On each end of an outdoor transformer tank stand eight hollow cooling fins of 1.5 mm steel sheet. They are 600 mm high, 9 mm wide and 45 mm apart from centre to centre, and their tips lie 186.5 mm out from the tank's face. Design the tie that joins the eight tips and keeps their spacing when the tank is carried or knocked, and while it hums in service.

One tie is welded across the tips 3 mm from the fins' upper ends and one 3 mm from their lower ends. There the fins are pressed narrow, so they stay free to swell in between. Oil pressure acts equally on both flanks of a fin and puts no steady load on the tie. The bay leaves 98 mm beyond the tips. Rain must run off. With two ties on each of two ends, we need 2400 a year.

With no steady load to carry, a plain round bar does the job. It is sawn from 8 mm S235 stock and chamfered at both ends, which is cheap at 2400 a year, and the steel welds to the fins and takes the same paint.

A round section touches the upright tips along a line. That leaves a groove above and below for the weld, and no flat top where water could stand.

The length is 327 mm: seven pitches of 45 mm make 315, and the bar runs 6 mm past the centre of each outer fin. The 1.5 mm chamfers take the sharp edge off the ends, which stick out past the outer fins. They still leave the full diameter for 4.5 mm past that centre, the whole half width of a fin.

The part in FreeCAD (millimetres):

```python
"""End fin rod."""

import FreeCAD as App
import Part
from FreeCAD import Vector

FIN_PITCH = 45
END_FINS = 8
FIN_ROD_D = 8
FIN_ROD_OVER = 6
FIN_ROD_EDGE = 1.5


def fin_rod(count):
    length = (count - 1) * FIN_PITCH + 2 * FIN_ROD_OVER
    tie = Part.makeCylinder(FIN_ROD_D / 2, length, Vector(-length / 2, 0, 0), Vector(1, 0, 0))
    rims = [e for e in tie.Edges if isinstance(e.Curve, Part.Circle)]
    return tie.makeChamfer(FIN_ROD_EDGE, rims)


result = fin_rod(END_FINS)
Part.show(result)
```
